Three keys on top of a robotic mower work switches on a board below, and rain must not pass them. Datum: the board's top face, z up, middle key at x = 0.

- Switches: 5 mm high, at x = -26, 0 and 26.
- The housing over the board has a groove for a seal: 1.3 mm wide, floor at z = 4, lip at z = 7. Its middle line is a rectangle of about 76.4 x 21.4 mm round the keys.
- The top cover has three holes, 17.4 x 14.4 mm with 5 mm corners. Collars round them, 2.2 mm thick, end at z = 11.5.
- The key tops should stand at z = 23.5.
- Light finger pressure, clear feel, no switch held down at rest.
- Sun, frost, hosing.
- 60,000 a year, in one piece.

One silicone piece makes keys, springs and seal together; silicone stays soft in frost and stands sunlight.

Its frame, 78 x 23 mm, has a wall 1.6 mm thick that presses into the 1.3 mm groove. That squeezes it by 19% and shuts out water. The cover's collars lie on the membrane just inside the frame and keep the mat from rising.

Round each key a membrane of 0.8 mm does the bending. About 3 mm of it lies free between key and frame, enough for a short stroke. The keys are solid.

A 4 mm plunger under each key ends 0.6 mm above its switch, so no switch is held down at rest. The keys are 16.8 x 13.8 mm at their foot and taper by 2°, which keeps them free in their holes. The mat is pressed from a slug.

Hollow keys would miss the clear feel. Each plunger would be 15.4 mm long and of soft silicone, about 2.5 MPa: a switch that trips at 2 N would squash it by 0.9 mm, more than the gap itself, and it would bend easily. So the keys are filled down to the underside of the membrane, at z = 10.7. That leaves 5.1 mm of plunger with a section of 13 mm², which gives by only 2 / (13 x 2.5) x 5.1 = 0.3 mm. The filling takes 3.1 cm³ more silicone and a longer cure.

CAD program (FreeCAD, mm):

```python
"""Key mat. Three keys on one silicone membrane, whose frame seals in the groove of the key housing.

Heights count from the ground under the mower: the board's top face lies at z = 256.5.
"""

import math
import FreeCAD as App
import Part
from FreeCAD import Vector

DRAFT = 1
CONTROLS_X = -11
KEY_Y, KEY_PITCH, KEY_SIZE, KEY_TOP = 240, 26, (17, 14, 5), 280
KEY_SKIN, KEY_SWITCH, KEY_PLAY = 0.8, 5, 0.6  # membrane, height of a switch and the gap over it
COLLAR_Z = 268  # underside of the collars round the keys
KEY_BOARD_Z = 256.5
KEY_ROOM = 2
KEY_WALL = 2
MAT_WALL = 1.6


def slope(degrees):
    return math.tan(math.radians(degrees))


def outline(size, x=0, inset=0, z=0):
    """A rectangle of (width, height, corner radius) centred on (x, 0), moved inward by inset."""
    w, h, r = size
    dx, dy = w / 2 - r, h / 2 - r
    centres = [(x - dx, -dy), (x + dx, -dy), (x + dx, dy), (x - dx, dy)]
    arcs = []
    for k, (cx, cy) in enumerate(centres):
        angles = [math.radians(180 + 90 * k + a) for a in (0, 45, 90)]
        arcs.append([Vector(cx + (r - inset) * math.cos(a), cy + (r - inset) * math.sin(a), z) for a in angles])
    edges = []
    for k, arc in enumerate(arcs):
        edges.append(Part.Arc(*arc).toShape())
        edges.append(Part.LineSegment(arc[2], arcs[(k + 1) % 4][0]).toShape())
    return Part.Wire(edges)


def drafted(size, z0, z1, x=0, inset=0, draft=DRAFT):
    """A block on that outline at z0, which narrows toward z1."""
    return Part.makeLoft([outline(size, x, inset, z0), outline(size, x, inset + (z1 - z0) * slope(draft), z1)], True, True)


def pin(xy, z0, z1, d, draft=0):
    """A round pin of diameter d at z0, which narrows toward z1 (a negative draft widens)."""
    high = z1 - z0
    return Part.makeCone(d / 2, d / 2 - high * slope(draft), high, Vector(xy[0], xy[1], z0))


KEYS = [(CONTROLS_X + k * KEY_PITCH, KEY_Y) for k in (-1, 0, 1)]
KEY_ROOF_Z = KEY_BOARD_Z + KEY_ROOM + KEY_WALL
MAT_FRAME = (2 * KEY_PITCH + KEY_SIZE[0] + 9, KEY_SIZE[1] + 9, 4)

mat = drafted(MAT_FRAME, KEY_ROOF_Z, COLLAR_Z)
mat = mat.multiFuse([drafted(KEY_SIZE, COLLAR_Z, KEY_TOP, x - CONTROLS_X, 0.1, 2) for x, _ in KEYS]).removeSplitter()
mat = mat.cut(drafted(MAT_FRAME, KEY_ROOF_Z, COLLAR_Z - KEY_SKIN, 0, MAT_WALL))
mat = mat.multiFuse([pin((x - CONTROLS_X, 0), KEY_BOARD_Z + KEY_SWITCH + KEY_PLAY, COLLAR_Z, 4, -DRAFT) for x, _ in KEYS])  # short plungers under solid keys, so that they squash little

result = mat.removeSplitter()
Part.show(result)
```
